Inside a closed plastic float, something must receive the four M12 bolts that hold each of its two feet. The bolts come from outside through a levelling block with a flat inner face of 220 x 127 mm. They stand at ±85 mm fore and aft and ±38 mm across from its centre, and their tips reach 15.5 mm past that face. The levelling block is glued to the inside of the float's skin. In waves the foot pulls with 2.4 kN and rocks fore and aft with up to 1.9 kN m. Nobody can reach inside after the float is closed, and no bolt hole may let sea water in. Boats built: two a year, so four pieces.

The bolts must find threads that can't turn, can't fall and can't leak, so I use one thick block with blind holes instead of loose nuts.

The rocking decides the load: 1.9 kN m over 170 mm is 11 kN, shared by two bolts, plus 0.6 kN each from the pull, about 6 kN per bolt. With 15.5 mm of M12 in 6061-T6, the threads see roughly 20 MPa in shear.

Full thread runs 19 mm deep, so a bolt never bottoms before it clamps. The drill goes about 5 mm further, and in 31.75 mm of metal some 7 mm stays closed beneath, or about 4 mm under the drill's point. So no water gets through the block even if a bolt's seal fails. It could still creep out between the block and the levelling block, so the two are glued together all over before the float is closed, with an unbroken ring of glue round each hole. The glue also holds the block up until the bolts are in.

The block is as large as the levelling block, 220 x 127 mm, and spreads the clamp over all of it. 127 mm is a stock bar width, so it needs only sawing, drilling, tapping and anodising.

The part in FreeCAD (millimetres):

```python
"""Float backing."""

import FreeCAD as App
import Part
from FreeCAD import Vector

FLOAT_PLATE, FLOAT_BOLTS = (220, 127), (170, 76)
BACKING_T = 31.75
PITCH = {12: 1.75}
TAP_DRILL = {12: 10.2}


def corners(length, width):
    return [(i * length / 2, j * width / 2) for i in (-1, 1) for j in (-1, 1)]


def tapped_bore(start, way, d, depth):
    """A drilled hole. A tapped one has depth of full thread and is drilled three pitches deeper."""
    thread = Part.makeCylinder(d / 2, depth, start, way)
    drill = Part.makeCylinder(TAP_DRILL[d] / 2, depth + 3 * PITCH[d], start, way)
    return thread.fuse(drill).removeSplitter()


def blind_threads(bolts):
    return [tapped_bore(Vector(x, y, 0), Vector(0, 0, 1), 12, 19) for x, y in corners(*bolts)]


length, width = FLOAT_PLATE
backing = Part.makeBox(length, width, BACKING_T, Vector(-length / 2, -width / 2, 0))

result = backing.cut(blind_threads(FLOAT_BOLTS)).removeSplitter()
Part.show(result)
```
